- Holds two backup batteries on a steel plate inside a robot's upper arm, which swings to any position.
- Cells: 17 mm across, 45 mm long, side by side. Datum: on the plate, midway between them, at their lower ends. Their axes lie at x = ±9, and they reach from y = 0 to y = 45.
- Under them lies a foam pad 3 mm thick, to be pressed to 2 mm.
- Plate: four M3 threads at x = ±25, y = 11 and 23.
- Leads leave at the lower ends. Another part's wall, about 6 mm beyond, stops the cells there; nothing stops them at the upper ends.
- Dry, closed space. Cells are exchanged in service, with one tool.
- 1,500 a year.

The cells weigh only a few dozen grams, so the clamp needs shape more than strength: 1 mm DC01 sheet, laser cut, bent and zinc plated.

It is a hat 20 mm wide over both cells. The inside is 35.4 mm wide, 0.4 more than the two cells with the gap between them, and 19 mm high. That height equals one cell on a pad pressed to 2 mm, so screwing the feet down sets the preload and takes up the cells' tolerance.

A tab 14 mm wide runs on from the top and bends down 0.5 mm beyond the upper ends. It reaches below the top by 9 mm and stops the cells when the arm points down. The lower ends stay open for the leads.

Each foot is 11 mm long with two 3.4 mm holes, and the screw heads stand clear of the bend. All bends have an inside radius of 1 mm, the sheet's own thickness.

The part in build123d (millimetres):

```python
"""Cell clamp. A hat over both cells, with a tab that hooks over their upper ends.
The brief's datum, on the plate midway between the cells at their lower ends, lies here at x = 6, y = 20, z = 0."""

import math
from build123d import *

CELL_D, CELL_L, CELL_Y, CELL_X = 17, 45, 20, (-3, 15)
CELL_PAD_FITTED = 2
CLAMP_T, CLAMP_Y, CLAMP_WIDTH, CLAMP_FOOT, CLAMP_TAB = 1, 37, 20, 11, 14
CLAMP_PITCH = 12
CLAMP_SCREWS = tuple((x, CLAMP_Y + side * CLAMP_PITCH / 2) for x in (-19, 31) for side in (1, -1))
THREAD = {2.5: (0.45, 2.9, 4.5, 2), 3: (0.5, 3.4, 5.5, 2.5), 4: (0.7, 4.5, 7, 3), 5: (0.8, 5.5, 8.5, 4), 6: (1, 6.6, 10, 5), 8: (1.25, 9, 13, 6)}
RIGHT = (1, 0, 0)


def bars(plane, spots, diameter, depth):
    """Round bars that go into a plane at the spots: holes, or bosses."""
    return [Solid.make_cylinder(diameter / 2, depth, Plane(plane.from_local_coords(s), z_dir=-plane.z_dir)) for s in spots]


def drill(plane, spots, diameter, depth):
    add(bars(plane, spots, diameter, depth), mode=Mode.SUBTRACT)


CLAMP_X, CLAMP_INSIDE = sum(CELL_X) / 2, CELL_X[1] - CELL_X[0] + CELL_D + 0.4
CLAMP_HOOK, CLAMP_TAB_Y = 9, CELL_Y + CELL_L + 0.5
CELL_TOP = CELL_PAD_FITTED + CELL_D

t, half, top = CLAMP_T, CLAMP_INSIDE / 2, CELL_TOP + CLAMP_T
side = [(half, CELL_TOP), (half, 0), (half + CLAMP_FOOT, 0), (half + CLAMP_FOOT, t), (half + t, t), (half + t, top)]
with BuildPart() as clamp:
    with BuildSketch(Plane((CLAMP_X, CLAMP_Y, 0), x_dir=RIGHT, z_dir=(0, -1, 0))):
        Polygon(*side, *[(-x, z) for x, z in side[::-1]], align=None)
        for corner, radius in ((side[0], t), (side[1], 2 * t), (side[4], t), (side[5], 2 * t)):
            fillet(vertices().filter_by(lambda v: math.dist((abs(v.X), v.Y), corner) < 0.01), radius)
    extrude(amount=CLAMP_WIDTH / 2, both=True)
    with BuildSketch(Plane.YZ.offset(CLAMP_X)):
        hook = [(CLAMP_Y, CELL_TOP), (CLAMP_TAB_Y, CELL_TOP), (CLAMP_TAB_Y, top - CLAMP_HOOK), (CLAMP_TAB_Y + t, top - CLAMP_HOOK), (CLAMP_TAB_Y + t, top), (CLAMP_Y, top)]
        Polygon(*hook, align=None)
        for corner, radius in ((hook[1], t), (hook[4], 2 * t)):
            fillet(vertices().filter_by(lambda v: math.dist((v.X, v.Y), corner) < 0.01), radius)
    extrude(amount=CLAMP_TAB / 2, both=True)
    drill(Plane.XY.offset(t), CLAMP_SCREWS, THREAD[3][1], t)

result = clamp.part
```
